The floor of a pyramid metronome carries the clockwork and bell and ends the pendulum's swing. Heights are from the table, x and y from the middle, y to the rear.

- Case: 108.8 mm square inside at height 16, wider below. Four bosses end there at (±51.2, ±30), for 2.9 mm tapping screws from below.
- Clockwork frame: stands at height 16; the same screws at (4, −17), (4, −4), (21, −10.5).
- Three rubber feet, tops at 13.5, at (±45, −45) and (0, 45). Sockets 4.3 to 4.5 mm wide, 10.5 mm deep.
- Bell: 34 mm across, rim free at height 18.5. Its crown rests at 31.2, at (12.75, 34.8), under one such screw, 9.5 mm long.
- Pendulum bob, 20 mm across, 12 mm thick: stop it when its centre reaches (±28.2, −38.3), height 44.6. It pushes sideways with up to 15.6 N.
- 50,000 a year.

Plate, pegs, post and stops can all be one ABS moulding, which saves fixing three kinds of small part at this volume.

The plate fills the 2.5 mm between feet and frame and clears the case by about 0.2 mm at its upper edge. Screw holes are 3.2 mm.

Each foot goes on a peg tapering from 5 to 4.8 mm, which squeezes into the rubber by 0.5 mm. The pegs are cored from above, so that they don't sink.

The bell stands on a tapered post, 6.6 mm at its foot and 6 mm at its top, with a pilot hole for the screw.

Two upright ribs stop the bob. They are 7 mm wide along the blow and 2.2 mm thick. The push acts 28.6 mm above the plate: 15.6 × 28.6 / (2.2 × 7²/6) = 25 MPa, which ABS stands. They end 2 mm above the bob's centre, and their inner edges allow for the draft, so that contact comes at the right angle.

The part in CadQuery (millimetres):

```python
"""Base."""

from math import atan, cos, radians, sin, tan
import cadquery as cq

BASE_W, CAP_W, WALL, DRAFT = 115, 34, 2, 1
Z_RIM = 11
Z_CAP = 205
TAPER = (BASE_W - CAP_W) / 2 / (Z_CAP - Z_RIM)
SLOPE = atan(TAPER)
WALL_X = WALL / cos(SLOPE)
Y_KNOB = 14.5
FOOT_AT = 45
FEET = [(-FOOT_AT, -FOOT_AT), (FOOT_AT, -FOOT_AT), (0, FOOT_AT)]  # three, so that it never rocks
Z_UNDER, Z_BASE, PEG_D, PEG_L = 13.5, 16, 5, 10  # base plate and its pegs for the feet
CASE_SCREWS = [(x, y) for x in (-51.2, 51.2) for y in (-30, 30)]
FRAME_SCREWS = [(4, -17), (4, -4), (21, -10.5)]
PILOT, CLEAR = 2.3, 3.2  # holes for ISO 7049 ST2.9 screws
BANK_W, BANK_T = 7, 2.2  # ribs on the base that end the bob's swing
Y_ROD = -41.5
Z_PIVOT = 63
TILT = 10
SWING = 58
ROD_T = 0.8
BOB_AT = 33.2
BOB_D = 20
BOB_T = 12
STEP = 2.5
X_FINGER = 9
HEAD_D = 6
HAMMER_GAP = 0.3
BELL_R, BELL_T, BELL_CROWN, BELL_SKIRT, Z_BELL = 17, 0.8, 6, 2.5, 18.5
X_BELL, Y_BELL = X_FINGER + 1.5 * STEP, Y_KNOB + HEAD_D / 2 + HAMMER_GAP + BELL_R
BELL_H = BELL_SKIRT + BELL_R - BELL_CROWN


def half(z):
    """Half the width of the case at a height."""
    return BASE_W / 2 - TAPER * (z - Z_RIM)


def polar(r, angle):
    return r * cos(radians(angle)), r * sin(radians(angle))


PIVOT = cq.Plane((0, Y_ROD, Z_PIVOT), (1, 0, 0), (0, -cos(radians(TILT)), sin(radians(TILT))))


def behind(back, up):
    """(y, z) of a point so far behind and above the pivot, along the pendulum's shaft and square to it."""
    return PIVOT.toWorldCoords((0, up, -back)).toTuple()[1:]


def cones(points, z, r_bottom, r_top, height):
    """Upright cones that stand at a height."""
    cone = cq.Solid.makeCone(r_bottom, r_top, height)
    return cq.Workplane(origin=(0, 0, z)).pushPoints(points).eachpoint(cone)


post_top = Z_BELL + BELL_H - BELL_T
post_h = post_top - Z_BASE
plate_w = 2 * (half(Z_BASE) - WALL_X - 0.1)
plate = cq.Sketch().rect(plate_w, plate_w).vertices().fillet(2)
base = (
    cq.Workplane("XY", origin=(0, 0, Z_UNDER))
    .placeSketch(plate)
    .extrude(Z_BASE - Z_UNDER, taper=2 * DRAFT)
    .union(cones(FEET, Z_UNDER - PEG_L, PEG_D / 2 - 0.1, PEG_D / 2, PEG_L))
    .cut(cones(FEET, Z_BASE - PEG_L, 1, 1.15, PEG_L))
    .union(cones([(X_BELL, Y_BELL)], Z_BASE, 3.3, 3, post_h))  # post for the bell
    .cut(cones([(X_BELL, Y_BELL)], Z_BASE, PILOT / 2 - 0.15, PILOT / 2, post_h))
)

x, drop = polar(BOB_AT, 90 - SWING)
y, z = behind((ROD_T + BOB_T) / 2, -drop)
for side in (-1, 1):  # banking ribs
    x_rib = side * (x + (BOB_D + BANK_W) / 2 - (z - Z_BASE) * tan(radians(DRAFT / 2)))
    rib = (
        cq.Workplane("XY", origin=(x_rib, y, Z_BASE))
        .rect(BANK_W, BANK_T)
        .extrude(z + 2 - Z_BASE, taper=DRAFT / 2)
    )
    base = base.union(rib)

screw_holes = cq.Workplane("XY").pushPoints(CASE_SCREWS + FRAME_SCREWS).circle(CLEAR / 2).extrude(Z_BASE)
result = base.cut(screw_holes)
```
